Each of two contacts in a pH meter connects a plug-in electrode's pin to the circuit board, at picoamp currents, so it must stay clean and press firmly through many changes. Measured upwards from the tip of the seated pin: the pin is 1.5 mm thick and rises from a wide collar 3.5 mm below; the contact passes a floor slot (6 mm towards the board, 2.2 mm across) from 0.9 mm below to 1.1 mm above the tip, then a 1 mm wide guide slot from 8.1 to 9.6 mm; and the board, 1 mm thick with its near face 4 mm from the pin's axis, has 1.3 mm plated holes at 16.6 and 19.6 mm. The pin may arrive slightly off centre. 60,000 are needed a year.

A flat fork, blanked from 0.6 mm strip and standing edge-on to the board, does all this without a bend. I use spring-temper phosphor bronze, gilded over nickel, because a picoamp signal cannot break through tarnish.

The fork reaches 3 mm down the pin, 0.5 mm clear of the collar. Its mouth funnels to a 1.25 mm gap, so the 1.5 mm pin opens each jaw by 0.125 mm. With 8 mm from root to contact and a jaw about 1.2 mm wide towards its root, the force is 3 × 110,000 × 0.086 × 0.125 / 8³, about 7 N. At the 1.3 mm wide root that is 7 × 7.2 / 0.17, about 300 N/mm², safe for this temper.

Above the fork a stem 1.2 mm wide and 8.3 mm long bends to follow an off-centre pin. Two 1 mm legs, 3 mm apart, go through the board and hold the foot square for soldering.

The model, in FreeCAD:

```python
"""Socket. Y points up and counts from 6.1 mm above the tip of the seated pin; X counts from the pin's axis, with the board on the minus side."""

import math

import FreeCAD as App
import Part
from FreeCAD import Vector

CAP_H = 70
PLAY = 0.1
SPIGOT_H = 7
CELL_Y = 2.7
TUBE_D = 13.4
LEG_W = 1
LEG_L = 2
NECK_H = 9
SHELL_TOP = 4.5
HEADER_T = 2
PIN_L = 3.5
PIN_COLLAR_T = 0.9
SOCKET_T, SOCKET_STEM, SOCKET_LEGS, PIN_ENTRY = 0.6, 1.2, (10.5, 13.5), 3
FORK_L, FORK_W, FORK_TIP_W, JAW_L, THROAT, LAND_GAP, LAND_L, FORK_MOUTH, FORK_LEAD = 10.8, 4.4, 3.4, 9.4, 1.8, 1.25, 0.4, 2.2, 1.2
BOARD_Y = CELL_Y - TUBE_D / 2
FLANGE_Z = CAP_H - SPIGOT_H - NECK_H
HEADER_Z = SHELL_TOP - HEADER_T / 2
PIN_Z = HEADER_Z + HEADER_T + PIN_COLLAR_T
FORK_Z = FLANGE_Z - CAP_H + PIN_Z + PIN_L - PIN_ENTRY


def rounded_face(points, radii):
    """A face in XY with a corner radius at each point; 0 keeps the corner sharp."""
    corners = []
    for i, p in enumerate(points):
        r = radii[i]
        if r == 0:
            corners.append((p, None, p))
            continue
        u = (points[i - 1] - p).normalize()
        v = (points[(i + 1) % len(points)] - p).normalize()
        half = u.getAngle(v) / 2
        t = r / math.tan(half)
        middle = p + (u + v).normalize() * (r / math.sin(half) - r)
        corners.append((p + u * t, middle, p + v * t))
    edges = []
    for i, (start, middle, end) in enumerate(corners):
        edges.append(Part.LineSegment(corners[i - 1][2], start).toShape())
        if middle is not None:
            edges.append(Part.Arc(start, middle, end).toShape())
    return Part.Face(Part.Wire(edges))


def socket_outline():
    """A tuning fork on a slender stem, which lets it follow the pin, and a foot with two solder legs."""
    low, high = SOCKET_LEGS[0] - LEG_W / 2, SOCKET_LEGS[1] + LEG_W / 2
    jaw = [(THROAT / 2, JAW_L), (THROAT / 2, 2 * FORK_LEAD), (LAND_GAP / 2, FORK_LEAD + LAND_L), (LAND_GAP / 2, FORK_LEAD),
           (FORK_MOUTH / 2, 0), (FORK_TIP_W / 2, 0), (FORK_W / 2, JAW_L - THROAT / 2), (FORK_W / 2, FORK_L),
           (SOCKET_STEM / 2, FORK_L)]
    leg_end = BOARD_Y - LEG_L
    foot = [(SOCKET_STEM / 2, high), (leg_end, high), (leg_end, high - LEG_W), (BOARD_Y, high - LEG_W),
            (BOARD_Y, low + LEG_W), (leg_end, low + LEG_W), (leg_end, low), (-SOCKET_STEM / 2, low)]
    points = [Vector(x, FORK_Z + y, 0) for x, y in jaw]
    points += [Vector(x, y, 0) for x, y in foot]
    points += [Vector(-x, FORK_Z + y, 0) for x, y in reversed(jaw)]
    root = FORK_Z + JAW_L
    radii = []
    for p in points:
        if abs(p.y - root) < PLAY:
            radii.append(THROAT / 2 - PLAY)
        elif abs(p.x - BOARD_Y) > PLAY:
            radii.append(SOCKET_T / 2)
        else:
            radii.append(0)
    return rounded_face(points, radii)


socket = socket_outline().extrude(Vector(0, 0, SOCKET_T))

result = socket
Part.show(result)
```
